Food is cooked in this vessel on a hob or at 200 °C in an oven, then served from it over candles; it must hold 4 litres and 60 N of food, and 30,000 are made a year. With heights from the underside of its floor, it drops through a stand's ring with an opening of 310 × 232 mm at 21 mm up, while a heat-spreading base is bonded below the floor. The lid is 328 × 247 mm outside and rests in the mouth, with a skirt of 307 × 226 mm hanging inside; each short wall takes a handle on two 6 mm rivets, 120 mm apart and 41.5 mm up, lifted with up to 100 N.

Stainless 304 bears food, oven and dishwasher, and deep draws well; the sheet is 0.76 mm. The outline is 312 × 231 mm at the top of the wall, with sides gently bowed.

For the draw, corners have 37 mm radii, the floor turns up with 11 mm, and the walls open by 5°. That taper also lets the pan drop freely into the ring, with about 3 mm to spare at each end and 4 mm at each side.

At 62.5 mm up the wall flares outward at 39° to the level. The lid's edge rests on this slope and centres itself, while its skirt hangs inside the upright wall. The flare ends in a narrow level rim, 339 × 258 mm, where the sheet is trimmed.

The volume is about 640 cm² × 6.2 cm + 720 cm² × 1.0 cm = 4.7 litres. The 6.2 mm rivet holes are pierced after drawing, so that they stay round.

CAD program (FreeCAD, mm):

```python
"""Pan."""

from math import asin, atan2, cos, degrees, hypot, radians, sin, sqrt, tan
import FreeCAD as App
import Part
from FreeCAD import Vector

pan_length, pan_width, pan_bow, pan_corner = 312, 231, 1000, 37
wall_height, wall_draft, floor_r = 62.5, 5, 11
flare_width, flare_angle, flare_r = 11.5, 39, 4
rim_width, rim_r = 13.5, 3  # the rim ends level; its edge is polished round, and drawn square
pan_t = 0.76
trim = 4  # drawn beyond a rim, and cut off
rivet_y, rivet_drop = 60, 21
rivet_d, rivet_play = 6, 0.2
heel = wall_height * tan(radians(wall_draft))
floor_in = heel + floor_r * tan(radians(45 - wall_draft / 2))
rivet_hole = rivet_d + rivet_play


def location(position, axis=Vector(0, 0, 1), angle=0):
    return App.Placement(Vector(*position), App.Rotation(axis, angle))


both_ends = [location((0, 0, 0)), location((0, 0, 0), angle=180)]
handle_place = location((pan_length / 2, 0, wall_height - rivet_drop))
wall_r = pan_bow - rivet_drop * tan(radians(wall_draft))
rivet_seats = [
    location((-pan_bow, 0, 0), angle=degrees(asin(y / wall_r)))
    * location((wall_r, 0, 0), Vector(0, 1, 0), 90 + wall_draft)
    for y in (-rivet_y, rivet_y)
]
rivet_places = [end * handle_place * seat for end in both_ends for seat in rivet_seats]


def barrel(length, width, corner, bow=pan_bow):
    """A rectangle with bowed sides and round corners."""
    # centres of the right side's bow (a, 0), the top side's bow (0, b) and the corner (cx, cy)
    a, b = length / 2 - bow, width / 2 - bow
    span = hypot(a, b)
    reach = sqrt((bow - corner) ** 2 - (span / 2) ** 2) / span
    cx, cy = a / 2 - b * reach, b / 2 - a * reach
    # where the corner meets the right side and the top side
    k = bow / (bow - corner)
    x1, y1 = a + (cx - a) * k, cy * k
    x2, y2 = cx * k, b + (cy - b) * k
    # the middle of the corner
    middle = (atan2(cy, cx - a) + atan2(cy - b, cx)) / 2
    xm, ym = cx + corner * cos(middle), cy + corner * sin(middle)
    points = [
        Vector(x, y, 0)
        for x, y in (
            (x1, -y1), (length / 2, 0),
            (x1, y1), (xm, ym),
            (x2, y2), (0, width / 2),
            (-x2, y2), (-xm, ym),
            (-x1, y1), (-length / 2, 0),
            (-x1, -y1), (-xm, -ym),
            (-x2, -y2), (0, -width / 2),
            (x2, -y2), (xm, -ym),
            (x1, -y1),
        )
    ]
    arcs = zip(points[::2], points[1::2], points[2::2])
    return Part.Wire([Part.Arc(*arc).toShape() for arc in arcs])


def plan(out):
    """The pan's plan, grown by out all round."""
    return barrel(pan_length + 2 * out, pan_width + 2 * out, pan_corner + out, pan_bow + out)


def tangent_arc(start, direction, end):
    """An arc that leaves start along direction and runs to end."""
    u = Vector(direction).normalize()
    chord = end - start
    c = Vector(chord).normalize()
    middle = start + (u + c) * (chord.Length / 2 / (1 + u.dot(c)))
    return Part.Arc(start, middle, end).toShape()


def strip(points, radii, t):
    """The section of sheet t thick that lies left of a line with rounded bends."""
    points = [Vector(pan_length / 2 + x, 0, z) for x, z in points]
    runs = [(q - p).normalize() for p, q in zip(points, points[1:])]
    near = [points[0]]
    for p, r, u, v in zip(points[1:], radii, runs, runs[1:]):
        setback = r * tan(u.getAngle(v) / 2)
        near += [p - u * setback, p + v * setback]
    near.append(points[-1])
    far = [p + Vector(-runs[i // 2].z, 0, runs[i // 2].x) * t for i, p in enumerate(near)]

    edges = []
    last = far[0]
    for side in (near, far[::-1]):
        edges.append(Part.LineSegment(last, side[0]).toShape())
        edges.append(Part.LineSegment(side[0], side[1]).toShape())
        for i in range(2, len(side), 2):
            edges.append(tangent_arc(side[i - 1], side[i - 1] - side[i - 2], side[i]))
            edges.append(Part.LineSegment(side[i], side[i + 1]).toShape())
        last = side[-1]
    return Part.Wire(edges)


def wall(line, radii, t):
    """A section, drawn as (out from the plan, z), led all round the pan's plan."""
    return plan(0).makePipeShell([strip(line, radii, t)], True, True)


def dish(line, radii, t):
    """A drawn shell: a wall of sheet round a flat floor."""
    floor = Part.Face(plan(line[0][0])).extrude(Vector(0, 0, t))
    floor.translate(Vector(0, 0, line[0][1]))
    return wall(line, radii, t).fuse(floor).removeSplitter()


def pan_shell():
    rim_z = wall_height + flare_width * tan(radians(flare_angle))
    line = [(-floor_in - pan_t, 0), (-heel, 0), (0, wall_height), (flare_width, rim_z), (rim_width + trim, rim_z)]
    return dish(line, [floor_r, flare_r, rim_r], pan_t)


blank = Part.Face(plan(rim_width)).extrude(Vector(0, 0, 4 * wall_height))
blank.translate(Vector(0, 0, -2 * wall_height))
pan = pan_shell().common(blank)

rivet = Part.makeCylinder(rivet_hole / 2, 4 * pan_t, Vector(0, 0, -2 * pan_t))
for place in rivet_places:
    pan = pan.cut(rivet.transformed(place.toMatrix()))

result = pan.removeSplitter()
Part.show(result)
```
